A double-row ball bearing, 52 mm outside, sits level with the face of its 94 mm housing and must not work its way out under the side push of a robot's track, taken as 900 N. Around it, from the shaft's axis, the housing has three M3 threads on a 62 mm circle and four sunk M6 cap screws in 11 mm counterbores on a 78 mm circle, with one thread midway between two screws. On half the housings these screws have to be loosened and tightened whenever the belt is tensioned, behind a sprocket 124 mm across and 44 mm wide that turns 9.7 mm above the face. On the other half a wheel flange turns only 3.7 mm above the face, the bearing's inner ring is 35 mm across, and mud gets everywhere; 48 are needed a year.

Only 3.7 mm separates housing and turning flange. The cap is 3 mm thick and leaves 0.7 mm, so its three M3 screws have to be countersunk flush. S355 steel keeps such a thin ring flat, where each screw takes about 300 N of the 900.

It is a flat piece, laser-cut, with the countersinks made in a jig. The 46 mm bore overlaps the bearing's outer ring by 3 mm all round and stays 5.5 mm clear of the inner one.

The outside is 75 mm, which would partly cover the four M6 heads. Four round notches of 12 mm free them. The cap can then stay on while the belt is tensioned, but as drawn no common key gets to the screws: the short leg of a 5 mm key is about 28 mm, and the sprocket leaves only 9.7 mm. Before the robot is built, the sprocket must get four 8 mm holes on the same 78 mm circle, through which a long 5 mm T-handle key reaches the screws. An angled key would go in too, but its short leg as a lever needs about 360 N by hand for the 10 N m of an M6 screw. Paint protects it from the mud.

CAD program (OpenSCAD, mm):

```openscad
// Bearing cap.

$fn = 96;
eps = 0.01;

CLEARANCE = 3.4;  // M3
HOUSING_SCREWS = [for (k = [0:3]) 45 + 90 * k];  // angles on a 78 mm circle
BEARING_CAP_T = 3;
BEARING_CAP_SCREWS = [for (k = [0:2]) 120 * k];  // angles on a 62 mm circle

// For ISO 10642 heads, flush with the face at z = 0.
module countersink(m, depth) {
    across = 2.24 * m;
    rotate_extrude()
        polygon([
            [0, eps],
            [across / 2, eps],
            [across / 2, 0],
            [CLEARANCE / 2, -(across - CLEARANCE) / 2],
            [CLEARANCE / 2, -depth - eps],
            [0, -depth - eps]
        ]);
}

module bearing_cap() {
    difference() {
        cylinder(d = 75, h = BEARING_CAP_T, $fn = 192);

        translate([0, 0, -eps])
            cylinder(d = 46, h = BEARING_CAP_T + 2 * eps, $fn = 192);

        for (angle = HOUSING_SCREWS)
            rotate([0, 0, angle])
                translate([78 / 2, 0, -eps])
                    cylinder(d = 12, h = BEARING_CAP_T + 2 * eps);

        for (angle = BEARING_CAP_SCREWS)
            rotate([0, 0, angle])
                translate([62 / 2, 0, BEARING_CAP_T])
                    countersink(3, BEARING_CAP_T);
    }
}

bearing_cap();
```
